Two output diodes of a 12 V supply lose 16 W and 9 W; this piece must keep them cool. Datum: the plane on which their insulating pads lie, the board's top, and the middle of the piece's length; mm.

- Diodes: flat backs, each held by an M3 screw 18.8 up, at 11.5 and 29.5 along. 3.7 of screw passes the plane. Their bare leads run 3 in front of the plane, below 4 up.
- The board has 3.2 holes 10 behind the plane, at -32, 0 and 32 along; M3 screws stand 3.6 out of them.
- Room: 23.8 from the plane to the case wall, 32.1 high, 90 long.
- Above 21.9 up, a flange narrows the room to 22.7. Screw tips reach in to 20.8 at 26.4 up, at -26 and 21 along.
- A fan blows 35 °C air lengthwise. Stay under 100 °C.
- 10,000 a year.

Air flows along the length and the cross-section never changes, so an extruded comb of aluminium 6063-T6 fits: sawn to 80 mm, then drilled and tapped in a jig.

A 4.5 mm web takes the diodes' screws and spreads their heat. From it spring eight fins at 3.4 mm pitch. The lower five reach 22 mm from the diode plane; the top three stop at 19.5 mm and clear the case's screw tips by 1.3 mm. The fins have 0.021 m² of face. At about 25 W/m²K, 25 W raises them 48 K, so I expect 85 to 95 °C once the air has warmed; a test must confirm it.

The 4 mm foot takes three M3 screws from below. The web's lower edge is cut back 3 mm over a height of 7 mm, to hold the metal away from the bare leads.

Fins thicken from 1 mm at the tip toward the web, and their roots are rounded to 0.9 mm. Both strengthen the die's tongues, which are long for gaps of 2.4 mm.

The model, in CadQuery:

```python
"""Secondary heat sink."""

import cadquery as cq

SINK_WEB, SINK_FOOT, SINK_UNDERCUT = 4.5, 4, (3, 7)  # the undercut stands over 3 from the bare leads
FIN_R, ROOT_R, FIN_TAPER = 0.4, 0.9, 0.15  # tapered fins and round roots spare the die's tongues
DEVICE_SCREW_Z = 18.8
SINK_SCREW_Y = 10
SECONDARY_COMB = (1, 3.4, [22] * 6 + [19.5] * 3)  # it fills the room up to the case wall; the top fins clear the case's screw tips
SECONDARY_L = 80
SECONDARY_FEET = (-32, 0, 32)
SECONDARY_DEVICES = {"D5": 11.5, "D6": 29.5}


def sink_section(fin, pitch, reaches):
    """(y, z): the devices lie on y = 0, the foot on z = 0."""
    height = SINK_FOOT + (len(reaches) - 1) * pitch
    points = [(0, height), (0, SINK_UNDERCUT[1]), (SINK_UNDERCUT[0], 0), (reaches[0], 0)]
    for i, (below, above) in enumerate(zip(reaches, reaches[1:])):
        low = SINK_FOOT + i * pitch
        points += [(below, low), (SINK_WEB, low + FIN_TAPER), (SINK_WEB, low + pitch - fin - FIN_TAPER), (above, low + pitch - fin)]
    points += [(reaches[-1], height), points[0]]

    def at_root(corner):
        return abs(corner.Center().x - SINK_WEB) < FIN_TAPER

    return (
        cq.Sketch()
        .polygon(points)
        .vertices()
        .filter(lambda corner: not at_root(corner))
        .fillet(FIN_R)
        .reset()
        .vertices()
        .filter(at_root)
        .fillet(ROOT_R)
        .reset()
    )


comb = SECONDARY_COMB
length = SECONDARY_L
devices = SECONDARY_DEVICES
feet = SECONDARY_FEET

sink = cq.Workplane("YZ").placeSketch(sink_section(*comb)).extrude(length / 2, both=True)

device_holes = (
    cq.Workplane("XZ")
    .pushPoints([(x, DEVICE_SCREW_Z) for x in devices.values()])
    .circle(1.5)  # M3
    .extrude(-(SINK_WEB + 1.5))
)
foot_holes = (
    cq.Workplane("XY")
    .pushPoints([(x, SINK_SCREW_Y) for x in feet])
    .circle(1.5)  # M3
    .extrude(SINK_FOOT + FIN_TAPER)
)

result = sink.cut(device_holes).cut(foot_holes)
```
